Instead of a hand, a robot's arm ends in a rubber ball with which it pushes itself up from the floor. The ball needs a hard core that joins it to the wrist.

- Ball: 60 mm in diameter, cut flat 26 mm above its centre. It is bonded to the core, and its bore will follow the core's shape.
- At least 15 mm of rubber must remain under the core's end, and at least 14 mm round it at the ball's middle.
- Wrist: a flat foot 28 mm wide and 5 mm thick lies on the ball's flat, with one countersunk M6 hole on the axis.
- Load: 270 N at the ball's centre, along the arm or across it.
- Worn balls are exchanged together with their cores; 60 a year for new robots.

The wrist offers one screw on the axis, so the core is a plain turned cylinder with an M6 thread in its upper end. The thread is 16 mm deep; a 16 mm countersunk screw through the 5 mm foot uses 11 of them.

A push across the arm tips the joint with 270 × 0.026 = 7 N m. The core's end face, 22 mm across, rests on the foot. With about 6 kN in the screw its edge begins to lift only at 6,000 × 0.022 / 8 = 16.5 N m, over twice as much.

The core is 40 mm long. It passes the ball's centre by 14 mm, so the rubber is held on both sides of the load and doesn't peel at the mouth. Below it 16 mm of rubber remain, and 19 mm round it. The lower edge has a 2 mm chamfer, which helps it into the bore and spares the rubber a sharp corner.

6061 is strong enough, light, and bonds well.

CAD program (OpenSCAD, mm):

```openscad
// Tip core.

$fn = 96;

CORE_D = 22;
CORE_L = 40;

// Revolves a section of (diameter, z) about the z axis.
module turned(corners) {
    rotate_extrude()
        polygon([for (c = corners) [c[0] / 2, c[1]]]);
}

module tip_core() {
    turned([
        [6, 0],
        [CORE_D, 0],
        [CORE_D, 2 - CORE_L],
        [CORE_D - 4, -CORE_L],
        [0, -CORE_L],
        [0, -16],
        [6, -16]
    ]);
}

tip_core();
```
